Two cooling coils of 12 mm aluminium tube lie side by side round a pump's fan housing, and running vibration would make them rattle and wear unless every turn is held. At two places, one beside the housing and one beneath it, something must press a 4 mm silicone pad onto up to three tubes on each side of a central M6 screw, their centres 14 to 41 mm from it; it rests on a 12 mm spacer sleeve whose end is 138 mm from the shaft axis, and the floor is 150 mm from that axis. The maker needs 800 a year.

One screw has to hold up to six tubes, so the part is a stiff bar that reaches over all of them. Steel is three times as stiff as aluminium, and the ends of the bar lift less. The blank is cut from 6 mm sheet, drilled, countersunk, tumbled and painted.

The outermost tubes end 41 + 6 = 47 mm from the screw, and the bar reaches 48 mm each way, 96 mm in all. It is 20 mm wide, with 3 mm corner radii.

The screw pulls the bar down onto the spacer, so the spacer sets how far the pads are squeezed and the fitter cannot crush the tubes. Beneath the housing the bar's outer face is 138 + 6 = 144 mm from the axis, only 6 mm off the floor. A normal M6 socket head is 6 mm high and would touch it, so the head is countersunk. The countersink is 3.4 mm deep and leaves 2.6 mm of steel under it.

The part in CadQuery (millimetres):

```python
"""Coil clamp.

The origin is on the screw's axis, in the face that rests on the spacer,
138 mm from the shaft axis; z points away from the shaft.
"""

import cadquery as cq

CLEAR = {6: 6.6, 8: 9, 10: 12}
CLAMP = (96, 20)
CLAMP_T = 6
SUNK_HEAD = 13.44


def clamp_strip(thickness):
    return (
        cq.Workplane("XY")
        .rect(*CLAMP)
        .extrude(thickness)
        .edges("|Z")
        .fillet(3)
    )


bar = (
    clamp_strip(CLAMP_T)
    .faces(">Z")
    .workplane(origin=(0, 0, CLAMP_T))
    .cskHole(CLEAR[6], SUNK_HEAD, 90)
)

result = bar
```
